A lamp on the circuit board of a prosthetic hand tells the wearer that it is on. This part brings the light to the back of the hand and closes the opening there.

- The cover's hole is 19.5 mm across. Behind it is a recess 21.7 mm across, whose shoulder lies 2.4 mm below the hole's outer rim (the datum).
- The part is fitted and bonded from inside, against that shoulder, and must not come out forwards.
- The board's surface is about 10 mm below the rim; stay at least 5 mm above it.
- The light should look blue and even.
- Its face may stand no more than 0.3 mm above the rim, and must bear wiping and rain.
- Need: 100 a year.

A round window with a flange is a quick lathe job, and blue acrylic rod gives the colour without a film or paint that could wear off. Polishing the front after turning clears the tool marks, which would show as rings when lit. The rear face is sanded matt instead, in all directions: through a window polished on both faces the lamp would show as a bright dot.

The flange is 21.2 mm across and 1 mm thick. It bears on the shoulder, takes the adhesive and keeps the lens from coming out forwards. The window itself is 19 mm across, so there is 0.25 mm all round in the hole for paint and scatter.

Above the flange it is 2.5 mm high. That brings the face 0.1 mm above the rim, so water and dirt don't pool on the window. A chamfer of 0.4 mm breaks the front edge, which would otherwise chip. The total of 3.5 mm leaves more than 6 mm above the board, where the light can spread before it enters. That is too short for a single LED under the middle: the window's edge would get only about a tenth of the light that the middle gets. For an even light the lamp must be four LEDs, on a circle about 12 mm across.

CAD program (build123d, mm):

```python
"""Emblem lens. x points out of the hand, from the flange's rear face, which lies 3.4 mm below the hole's outer rim."""

from build123d import *

LENS_D = 19
LENS_FLANGE = 21.2


def outline(points, plane=Plane.XY):
    return plane * Face(Wire.make_polygon(points))


def turned(profile):
    """Revolves (x, diameter) points about x."""
    revolve(outline([(x, d / 2) for x, d in profile]), Axis.X)


LENS_PROFILE = [(0, 0), (0, LENS_FLANGE), (1, LENS_FLANGE), (1, LENS_D), (3.1, LENS_D), (3.5, LENS_D - 0.8), (3.5, 0)]

with BuildPart() as part:
    turned(LENS_PROFILE)

result = part.part
```
